A small indoor rover has a central tunnel for its electronics, and this part is one side wall of it. Measure x outward from the wall's outer face, y from mid-length and z from the floor plate, which is 476 mm long. A 20 mm square rail holds the wall down, with M4 screws at x = −17, y = ±45, ±130 and ±204. A ledge with its underside at z = 93 brings down up to 45 N and is fixed with M3 screws at x = 11, y = ±148 and ±176; past y = ±188 its ends turn down 30° for 15 mm. A pod seats on the outer face from y = ±106 to ±124, with M3 screws at y = ±116, z = 20 and 75. Two 72 × 56 mm circuit boards in the pod, centred at y = ±59, z = 57, must be reached from the tunnel. The rooms are dry; 200 are needed a year.

The wall has to join floor, ledge and pod and still leave the boards open. One folded sheet does this: 1.5 mm 5052-H32, laser-cut, brushed, folded at a 2 mm inner radius and powder coated.

A 26 mm foot turns inward under the rail, which clamps it along almost its whole length. Two tabs, 58 mm long and 20 mm wide, turn outward under the ledge. Between them the wall stands the full 93 mm high and supports the ledge directly. A 1.5 mm slot at each tab's inner end lets the fold stop cleanly.

Two windows of 78 × 71 mm leave 3 mm at each end of a board, and a 40 mm column between them. The top edge falls from 89.5 to 76 mm at the ends, below the ledge's turned-down lips. Holes for the M3 screws are 4.2 mm, for self-clinching nuts, so that no loose nut has to be held.

The part in build123d (millimetres):

```python
"""Upright. The tunnel's wall: outer face at x = 0, standing on z = 0."""

from math import radians, tan
from build123d import *

CLEAR = {3: 3.4, 4: 4.5, 5: 5.5, 8: 8.4}
CLINCH_HOLE = {3: 4.2, 4: 5.4}  # self-clinching nuts and standoffs
SHEET = 1.5
BEND_R = 2
BEND = SHEET + BEND_R
FLOOR_Z, FLOOR_T = 112.5, 2.5
FLOOR_TOP = FLOOR_Z + FLOOR_T
LEDGE_Z = 208
WALL_H = LEDGE_Z - FLOOR_TOP
TUNNEL_X, TUNNEL_Y = 76, 222  # outer face and end of an upright
UPRIGHT_FOOT, UPRIGHT_END_H = 26, 76
TAB_Y, TAB_W = (128, 186), 20  # tabs under the ledge
WINDOW_Y, WINDOW_Z = (20, 98), (15, 86)  # way from the tunnel into a pod
POD_HOLES = [(end * 116, z) for end in (-1, 1) for z in (20, 75)]
RAIL_X = 59
RAIL_HOLES = (-204, -130, -45, 45, 130, 204)
LEDGE_SCREW_X, LEDGE_HOLES = 87, (-176, -148, 148, 176)


def bent(plane, corners, width, t=SHEET, radii=None):
    """Folded sheet: its middle line runs through the corners in the plane, and it is width wide about that plane."""
    points = [Vector(*c) for c in corners]
    ways = [(b - a).normalized() for a, b in zip(points, points[1:])]
    beside = lambda p, way, side: p + Vector(-way.Y, way.X) * side
    with BuildPart() as sheet:
        with BuildSketch(plane):
            with BuildLine():
                for side in (t / 2, -t / 2):
                    here = beside(points[0], ways[0], side)
                    for p, a, b, r in zip(points[1:], ways, ways[1:], radii or [BEND_R] * len(points)):
                        back = (r + t / 2) * tan(radians(a.get_angle(b)) / 2)
                        start, end = beside(p - a * back, a, side), beside(p + b * back, b, side)
                        Line(here, start)
                        TangentArc(start, end, tangent=a)
                        here = end
                    Line(here, beside(points[-1], ways[-1], side))
                for p, way in ((points[0], ways[0]), (points[-1], ways[-1])):
                    Line(beside(p, way, t / 2), beside(p, way, -t / 2))
            make_face()
        extrude(amount=width / 2, both=True)
    return sheet.part


def section(y):
    """The plane across the rover at y, with x and z as its axes."""
    return Plane.XZ.offset(-y)


mid, shoulder = SHEET / 2, WALL_H - BEND
half = [(TUNNEL_Y, BEND), (TUNNEL_Y, UPRIGHT_END_H), (TAB_Y[1] + SHEET, shoulder), (TAB_Y[0], shoulder), (TAB_Y[0], shoulder - 1),
        (TAB_Y[0] - SHEET, shoulder - 1), (TAB_Y[0] - SHEET, WALL_H)]
with BuildPart() as upright:
    with BuildSketch(Plane.YZ):
        Polygon(*half, *[(-y, z) for y, z in reversed(half)], align=None)
        with Locations(*[(end * sum(WINDOW_Y) / 2, sum(WINDOW_Z) / 2) for end in (-1, 1)]):
            RectangleRounded(WINDOW_Y[1] - WINDOW_Y[0], WINDOW_Z[1] - WINDOW_Z[0], 4, mode=Mode.SUBTRACT)
        with Locations(*POD_HOLES):
            Circle(CLINCH_HOLE[3] / 2, mode=Mode.SUBTRACT)
    extrude(amount=-SHEET)
    add(bent(section(0), [(-mid, 2 * BEND), (-mid, mid), (-UPRIGHT_FOOT, mid)], 2 * TUNNEL_Y))
    for end in (-1, 1):
        add(bent(section(end * sum(TAB_Y) / 2), [(-mid, shoulder - BEND), (-mid, WALL_H - mid), (TAB_W, WALL_H - mid)], TAB_Y[1] - TAB_Y[0]))
    with Locations(*[(RAIL_X - TUNNEL_X, y, 0) for y in RAIL_HOLES]):
        Hole(CLEAR[4] / 2)
    with Locations(*[(LEDGE_SCREW_X - TUNNEL_X, y, 0) for y in LEDGE_HOLES]):
        Hole(CLINCH_HOLE[3] / 2)

result = upright.part
```
